Each disc brush of a hull cleaner hangs on a short upright shaft that leaves a greased gear case through a seal. Design that shaft. Heights are from the brush hub's upper face, up into the case.
- Brush hub: 12 mm bore, from -16 to 0, key 4 x 4 x 12 in its middle, held by an M5 screw and washer from below.
- Lip seal for a 16 mm shaft, from 1 to 8.
- Bearing 6903 (17 x 30 x 7) from 9 to 16.
- Gear: 15 mm bore, 18 to 28, key 5 x 5 x 10 centred at 24.
- Bearing 6001 (12 x 28 x 8) from 30 to 38; the case ends at 38.7.
- 3.5 N m at 300 rpm; a jammed brush can bring 14.
- Sea water below the seal.
- 40 a year.

Its lower end stands in the sea, so I choose 316 stainless, turned from both ends and passivated.

The diameters step so that each piece passes freely to its own seat. A 20 mm collar from 16 to 18 separates the 6903 from the gear. Above it come the 15.04 mm gear seat, a press fit, and the 12 mm seat for the 6001. Below it the 6903 sits on 17 mm. The seal's land is 16 mm, thinner than that seat, so the bearing passes without scratching it. The land is ground, because the lip runs on it.

The land's lower end is the shoulder for the hub. The shaft stops 0.5 mm short of the hub's foot, so the M5 screw clamps the hub and not the shaft.

The weakest place is the 12 mm end under its keyseat. Taken as a 9.5 mm round with a 5 mm hole, it sees about 90 MPa of shear at 14 N m. Soft 316 yields near 118.

The part in OpenSCAD (millimetres):

```openscad
// Spindle, upright as it hangs; the brush hub's upper face, the brief's zero, lies at z = 40.

$fn = 96;
eps = 0.01;

PITCH = [[3, 0.5], [4, 0.7], [5, 0.8], [6, 1.0], [8, 1.25], [10, 1.5], [12, 1.75], [16, 1.5], [24, 1.5], [25, 1.5], [30, 1.5]];  // ISO metric; from M16 the fine threads
KEY = [[4, 2.5], [5, 3.0], [6, 3.5], [8, 4.0]];  // DIN 6885: depth in shaft
B6001 = [12, 28, 8];
B6903 = [17, 30, 7];
LEAD_IN = 0.5;
EDGE_BREAK = 0.3;  // the smaller one where a hub is clamped against a shoulder
SLIDE = 0.04;
PRESS = 0.02;
GEAR_PRESS = 0.04;
SHAFT_TAP = [[5, 11.6], [6, 15.5], [8, 18.5]];  // thread in a shaft's end, for the screw that holds its hub
BRUSH_HUB = [76, 10];
BRUSH_HUB_BOSS = [30, 6];
BRUSH_HUB_TOP = 40;
SPINDLE_SEAL = [16, 28, 7];
SPINDLE_BEARING_Z = [49, 70];
SPINDLE_END_D = 12;
GEAR_Z = 58;
GEAR_W = 10;
GEAR_BORE = 15;
SPINDLE_KEY = [5, 10];
BRUSH_KEY = [4, 12];

HUB_FOOT = BRUSH_HUB_TOP - BRUSH_HUB[1] - BRUSH_HUB_BOSS[1];
SPINDLE_KEYS = [
    [SPINDLE_END_D, BRUSH_KEY, (HUB_FOOT + BRUSH_HUB_TOP) / 2],
    [GEAR_BORE, SPINDLE_KEY, GEAR_Z + GEAR_W / 2 + 1]
];
SPINDLE_Z = [HUB_FOOT + 0.5, SPINDLE_BEARING_Z[1] + B6001[2] - 0.5];

function journal_of(bearing) = bearing[0] + PRESS / 2;
function tap_drill(size) = round((size - lookup(size, PITCH) + 0.01) * 10) / 10;
function drill_depth(size, depth) = round((depth + 1.6 * lookup(size, PITCH)) * 10) / 10;
function toward(a, b) = (b - a) / norm(b - a);

// Half section of a turned piece through corners [diameter, z] or [diameter, z, chamfer].
module turned(corners) {
    n = len(corners);
    points = [for (c = corners) [c[0] / 2, c[1]]];
    polygon([
        for (k = [0 : n - 1])
            for (j = len(corners[k]) > 2 ? [k + n - 1, k + 1] : [k])
                j == k ? points[k] : points[k] + toward(points[k], points[j % n]) * corners[k][2]
    ]);
}

// Two half circles that lie span apart along X, and the lines between them.
module stadium(span, radius) {
    hull()
        for (s = [-1, 1])
            translate([s * span / 2, 0]) circle(radius);
}

// Blind thread below the origin, with the tap drill's hole under it.
module tapped(size, depth) {
    drill = drill_depth(size, depth);
    translate([0, 0, -depth]) cylinder(h = depth + eps, d = size);
    translate([0, 0, -drill]) cylinder(h = drill + eps, d = tap_drill(size));
}

// The pocket for a key that is centred at z, on a shaft's +X side.
module keyseat(diameter, key, z) {
    translate([diameter / 2 - lookup(key[0], KEY), 0, z])
        rotate([0, 90, 0])
            linear_extrude(10) stadium(key[1] - key[0], key[0] / 2);
}

// The seal's land is ground, and is thinner than the seat, so the bearing passes without touching it.
module spindle_profile() {
    foot = SPINDLE_Z[0];
    top = SPINDLE_Z[1];
    step = SPINDLE_BEARING_Z[0];
    shoulder = SPINDLE_BEARING_Z[1];
    end = SPINDLE_END_D - SLIDE;
    gear = GEAR_BORE + GEAR_PRESS;
    land = SPINDLE_SEAL[0];
    lower = journal_of(B6903);
    upper = journal_of(B6001);
    collar = step + B6903[2];
    turned([
        [0, foot],
        [end, foot, LEAD_IN],
        [end, BRUSH_HUB_TOP],
        [land, BRUSH_HUB_TOP, EDGE_BREAK],
        [land, step],
        [lower, step + LEAD_IN],
        [lower, collar],
        [20, collar],
        [20, GEAR_Z],
        [gear, GEAR_Z],
        [gear, shoulder, LEAD_IN],
        [upper, shoulder],
        [upper, top, LEAD_IN],
        [0, top]
    ]);
}

module spindle() {
    difference() {
        rotate_extrude() spindle_profile();
        for (k = SPINDLE_KEYS)
            keyseat(k[0], k[1], k[2]);
        translate([0, 0, SPINDLE_Z[0]])
            rotate([180, 0, 0]) tapped(5, lookup(5, SHAFT_TAP));
    }
}

spindle();
```
